One bar on a breaker's half shaft must let any of four releases turn it by 8° against 0.3 N m, and the right-hand push pin in a fault against 1.0 N m; the shaft has flats 3.5 mm above its axis with M3 threads 51.4 mm left and right of the middle, and runs between frames 112 mm apart, whose notches, open at the top and 9 to 30 mm behind the axis, have floors 3.5 mm above it as the bar's rest. Push pins lift 24 mm behind the axis, 73.9 mm left and 81.3 mm right, the right one with 56 N; a stem strikes down 25 mm in front, 73.9 mm left; a rocker 41.5 to 46.3 mm right pushes rearward, 23 mm below the axis. A 6 N spring beside the rocker pulls forward to return the bar, a shelf lies 17 mm above the axis, and we need 1,000 a year.

Four releases push from different sides, yet all must turn the shaft the same way. Lifting behind the axis, striking down in front of it and pushing rearward below it all do so, and one folded sheet can offer all three faces.

A spine 14 mm wide runs through both notches to the two push pins. At 24 mm radius the right-hand pin gives 56 × 24 = 1.3 N m, above the 1.0 needed. At the left end an arm reaches forward under the stem. Inside the right frame a tongue is folded down to 25 mm below the axis for the rocker, with a hole for the spring's pin.

Two short arms lie on the shaft's flats. They end 0.24 mm from the frames, so they also keep the shaft in place sideways.

The sheet is 3.04 mm S235. Where the right arm leaves the shaft, 56 N × 20.4 mm on 13.5 mm³ bends it with 85 MPa, which leaves room for the twist. Laser cutting and one fold make the whole shape.

CAD program (build123d, mm):

```python
"""Trip bar. Every release works on it: shunt and overcurrent coil lift its ends, the undervoltage plunger strikes its long arm, the rocker pushes its tongue."""

from collections import namedtuple
from math import atan2, cos, degrees, dist, radians, sin
from build123d import *

FLAG_T = 2.28
FRAME_T = 3.04
LINK_T = 4.76
BEND = 2 * FRAME_T  # outside radius of the tongue's fold
PLAY = 0.24
CLEAR = {3: 3.4, 4: 4.5, 5: 5.5, 6: 6.6, 8: 9, 10: 11}
SIDES = (-1, 1)
MECH_X = 56
MECH_OUT = MECH_X + LINK_T
TRIP_SHAFT = (48, 358)
RELEASE_ARM = 25
TRIP_FLAT, TRIP_ARM_X, TRIP_SPINE, TRIP_TONGUE = 3.5, (47, MECH_X - PLAY), (14, 28), (-17.5, -6.5)  # of the trip bar, from its shaft
Magnet = namedtuple("Magnet", "core tip axis t width length legs coil pole spring screw seat shares")
PULSE = Magnet(10, 4.5, 13.1, FLAG_T, 28, 40, 10, 19, 12, 7, 3, 28, (1,))  # closing coil and shunt trip: starts with 17 N at 100 W, has 22 N after 2 mm and 30 N after 4.5
FAULT = Magnet(16, 7, 20.5, LINK_T, 34, 48, 13.5, 27, 15, 7, 3, 28, (1,))  # overcurrent trip: the same ampere-turns give 43, 56 and 77 N
CUT = Mode.SUBTRACT


def polar(r, angle, centre=(0, 0)):
    return centre[0] + r * cos(radians(angle)), centre[1] + r * sin(radians(angle))


def heading(a, b):
    return degrees(atan2(b[1] - a[1], b[0] - a[0]))


def less(a, b):
    return a[0] - b[0], a[1] - b[1]


def swung(point, angle, pivot=(0, 0)):
    """Where a point of a lever lies when the lever stands on its pivot at that angle."""
    return polar(dist(point[:2], (0, 0)), heading((0, 0), point) + angle, pivot)


TRIP_HOOK = swung((sum(TRIP_TONGUE) / 2, -10), 0, TRIP_SHAFT)
TRIP_SCREWS = [(s * sum(TRIP_ARM_X) / 2, 0) for s in SIDES]
COIL_X, FAULT_X = MECH_OUT + PULSE.axis, MECH_OUT + FAULT.axis
AXES = {"X": Vector(1, 0, 0), "Y": Vector(0, 1, 0), "Z": Vector(0, 0, 1)}


def outline(*corners):
    """A polygon; a corner's third number is its radius."""
    points = [c[:2] for c in corners]
    if sum(a[0] * b[1] - a[1] * b[0] for a, b in zip(points, points[1:] + points[:1])) < 0:
        points.reverse()
    with BuildSketch() as s:
        Polygon(*points, align=None)
        for c in corners:
            if len(c) > 2 and c[2]:
                fillet(s.vertices().sort_by_distance((*c[:2], 0))[0], c[2])
    return s.sketch


def circles(d, *centres):
    with BuildSketch() as s:
        with Locations(*(centres or [(0, 0)])):
            Circle(d / 2)
    return s.sketch


def folded(t, *path, r=None):
    """Section of a bent sheet that lies to the left of the path; the inside radius is r, or one thickness."""
    ways = [heading(a, b) for a, b in zip(path, path[1:])]
    near, far, r = [path[0]], [polar(t, ways[0] + 90, path[0])], r or t
    for corner, before, after in zip(path[1:], ways, ways[1:]):
        turn = (after - before + 180) % 360 - 180
        near.append((*corner, r + t if turn > 0 else r))
        far.append((*polar(t / cos(radians(turn / 2)), before + turn / 2 + 90, corner), r if turn > 0 else r + t))
    return outline(*near, path[-1], polar(t, ways[-1] + 90, path[-1]), *far[::-1])


def pad(axis, start, end, sketch, mode=Mode.ADD, draft=0):
    """Extrudes a sketch of (y, z), (x, z) or (x, y) along X, Y or Z; with draft it narrows toward the end."""
    plane = {"X": Plane.YZ.offset(start), "Y": Plane.XZ.offset(-start), "Z": Plane.XY.offset(start)}[axis]
    extrude(plane * sketch, amount=abs(end - start), dir=AXES[axis] * (1 if end > start else -1), taper=draft, mode=mode)


def pierce(axis, *sketches):
    for sketch in sketches:
        pad(axis, -600, 600, sketch, CUT)


(front, back), (inner, outer), end, top = TRIP_SPINE, TRIP_ARM_X, COIL_X + 4.5, TRIP_FLAT + FRAME_T
with BuildPart() as p:
    pad("Z", TRIP_FLAT, top, outline((FAULT_X + 4.5, front, 2), (FAULT_X + 4.5, back, 2), (-end, back, 2), (-end, -RELEASE_ARM - 5, 2), (9 - end, -RELEASE_ARM - 5, 2), (9 - end, front, 2),
                                     (-outer, front, 2), (-outer, -5, 2), (-inner, -5, 2), (-inner, front, 2),
                                     (inner, front, 2), (inner, TRIP_TONGUE[0]), (outer, TRIP_TONGUE[0], 2), (outer, front, 2)))
    pad("Y", *TRIP_TONGUE, folded(FRAME_T, (inner + 1, top), (inner - BEND, top), (inner - BEND, -25)))
    pierce("Z", circles(CLEAR[3], *TRIP_SCREWS))
    pierce("X", circles(4, less(TRIP_HOOK, TRIP_SHAFT)))

result = p.part
```
